A 3 mm aluminium cover closes the battery bay of a bomb disposal robot, just ahead of its deck. The cover's upper edge needs something to be pulled down onto, or rain gets in.

Datum: middle of the deck's front edge, on the cover's underside; x across, y down the slope, z out of the cover.

- The cover's foam gasket reaches from y = -1 to 23 and must be squeezed to 2 mm. It pushes back with up to 60 kPa.
- The cover has holes for M4 × 16 button-head screws at x = -118, 0 and 118, y = 13.
- The hull's aluminium sides have their inner faces at x = ±232.
- The deck's front face leans in under the cover: y = 0 at z = 0, y = 2.8 at z = -12.

The cover comes off whenever the batteries are serviced. We build 12 robots a year, with one of these in each.

The gasket needs a straight, stiff seat across the whole bay, with threads that survive repeated opening. A sawn 20 × 10 mm bar of 6061, 464 mm long, does both and welds to the aluminium sides at its ends.

Its top face lies at z = -2, so the gasket is squeezed to 2 mm when the cover's underside is at z = 0. Nothing solid stops the cover there, and screws driven tight would crush the foam. The foam is 3 mm thick when free, so each screw gets only 1 mm / 0.7 mm pitch = 1.4 turns after its head starts to press the cover on the foam. Medium threadlocker, renewed each time the cover is closed, keeps it there. The bar starts at y = 3, which leaves 0.2 mm between its lower edge and the leaning deck face.

The three M4 holes are tapped right through and give 10 mm of thread.

Between screws the foam pushes with 60 kPa × 20 mm = 1.2 N/mm. Over 118 mm the bar bends by about 0.03 mm, so the seat stays straight.

CAD program (CadQuery, mm):

```python
"""Nose ledge."""

import cadquery as cq

GASKET_GAP = 2
HULL_HALF = 240
SIDE_T = 8
INSIDE, SIDE_MID = HULL_HALF - SIDE_T, HULL_HALF - SIDE_T / 2
LEDGE_FROM, LEDGE = 3, (20, 10)
LEDGE_HOLES = [(k * SIDE_MID / 2, LEDGE_FROM + LEDGE[0] / 2) for k in (-1, 0, 1)]  # their screws hold the cover's upper edge down on its gasket
SCREW_SIZE = 4

result = (
    cq.Workplane("XY", origin=(0, LEDGE_FROM, -GASKET_GAP - LEDGE[1]))
    .box(2 * INSIDE, LEDGE[0], LEDGE[1], centered=(True, False, False))
    .faces(">Z")
    .workplane(origin=(0, 0, 0))
    .pushPoints(LEDGE_HOLES)
    .hole(SCREW_SIZE)
)
```
